This plate heats a 0.39 kg tube block from 25 to 95 °C within 15 minutes and then holds it within 0.5 °C, while both swirl on a 2 mm circle at 44 m/s²; it is also the floor of a well that catches water and ethanol. From its centre, the block's flat 82 × 72 mm foot is held down at (±22.95, ±22.95), a plastic surround at (±49, ±30) over an O-ring of 113 mm bore and 2 mm cord, and four 8 mm spacers support the plate from below at (±30, ±32.5). Under it go a 100 W film heater, 104 × 70 mm with a 64 × 26 mm window, and in that window a 2.8 × 15 mm sensor, a cut-out at (26, −8) and an earth lead at (26, 0.5). A thumb presses the block with 70 N, the case opening lies 68.5 mm to each side of the orbit's centre, 45 in front and 47 behind, and 1,500 are needed a year.

Heat must spread evenly from a heater with a hole in its middle, and no liquid may pass through. Aluminium 6061 conducts well and mills cleanly. Plate and block take (0.23 + 0.39) × 900 × 70 = 39 kJ, or 6.5 minutes at 100 W before losses.

The plate is 114 × 84 mm, which leaves 2 mm to the front of the case opening as it swirls. It is 9 mm thick so that every tapped hole can be blind: those for the block are 8 mm deep and leave 1 mm of floor. Only the four countersunk holes over the spacers go through, and their screws have sealing rings under the heads.

The O-ring's groove is 1.55 mm deep, so the 2 mm cord is squeezed by 0.45 mm. The sensor lies in a slot 5.5 mm deep from below, well inside the metal, with 3.5 mm left above it.

Both faces are milled flat for good contact.

The model, in CadQuery:

```python
"""Heating plate."""

import cadquery as cq

SPACERS = [(x, y) for x in (-30, 30) for y in (-32.5, 32.5)]
PLATE, PLATE_T = (114, 84), 9
SENSOR_SLOT = (29, 3, 5.5)
CUTOUT_AT = (26, -8)
PLATE_EARTH = (26, 0.5)
SEAL = (109, 79)
SEAL_GROOVE = (2.5, 1.55)
SURROUND_SCREWS = [(x, y) for x in (-49, 49) for y in (-30, 30)]
BLIND_M3, BLIND_M4 = (2.5, 7, 3, 6), (3.3, 8, 4, 6.8)  # drill, its depth, thread, its depth
PITCH = 15.3
GAPS = [(i - 1.5) * PITCH for i in range(4)]
BLOCK_SCREWS = [(x, y) for x in GAPS[::3] for y in GAPS[::3]]


def level(z):
    return cq.Workplane("XY", origin=(0, 0, z))


def rounded(size, r, height, z=0):
    return level(z).rect(*size).extrude(height).edges("|Z").fillet(r)


def turned(*points):
    return cq.Workplane("XZ").polyline(points).close().revolve(360, (0, 0), (0, 1))


def drilling(d, depth, tap=0, tap_depth=0, flat=False):
    """A blind hole down from z = 0 with the drill's point or a flat floor, tapped at its mouth."""
    mouth = [(tap / 2, 0), (tap / 2, -tap_depth), (d / 2, -tap_depth)] if tap else [(d / 2, 0)]
    return turned((0, 0), *mouth, (d / 2, -depth), (0, -depth if flat else -depth - 0.3 * d))


def placed(tool, points, z=0):
    return level(z).pushPoints(points).eachpoint(lambda loc: tool.val().moved(loc), True)


def seal_path(grow=0):
    size = [v + 2 * grow for v in SEAL]
    return rounded(size, 8 + grow, -SEAL_GROOVE[1], PLATE_T)


length, width, depth = SENSOR_SLOT
slot = (
    cq.Workplane("XY")
    .slot2D(length, width)
    .extrude(depth)
    .faces(">Z")
    .edges()
    .fillet(width / 2 - 0.01)
)
groove = seal_path(SEAL_GROOVE[0] / 2).cut(seal_path(-SEAL_GROOVE[0] / 2))
earth_drilling = drilling(*BLIND_M3).rotate((0, 0, 0), (1, 0, 0), 180)

result = (
    rounded(PLATE, 6, PLATE_T)
    .cut(groove)
    .copyWorkplane(level(PLATE_T))
    .pushPoints(SPACERS)
    .cskHole(4.5, 9.4, 90)
    .cut(placed(drilling(*BLIND_M4, flat=True), BLOCK_SCREWS, PLATE_T))
    .cut(placed(drilling(*BLIND_M3), SURROUND_SCREWS, PLATE_T))
    .cut(placed(earth_drilling, [CUTOUT_AT, PLATE_EARTH]))
    .cut(slot)
)
```
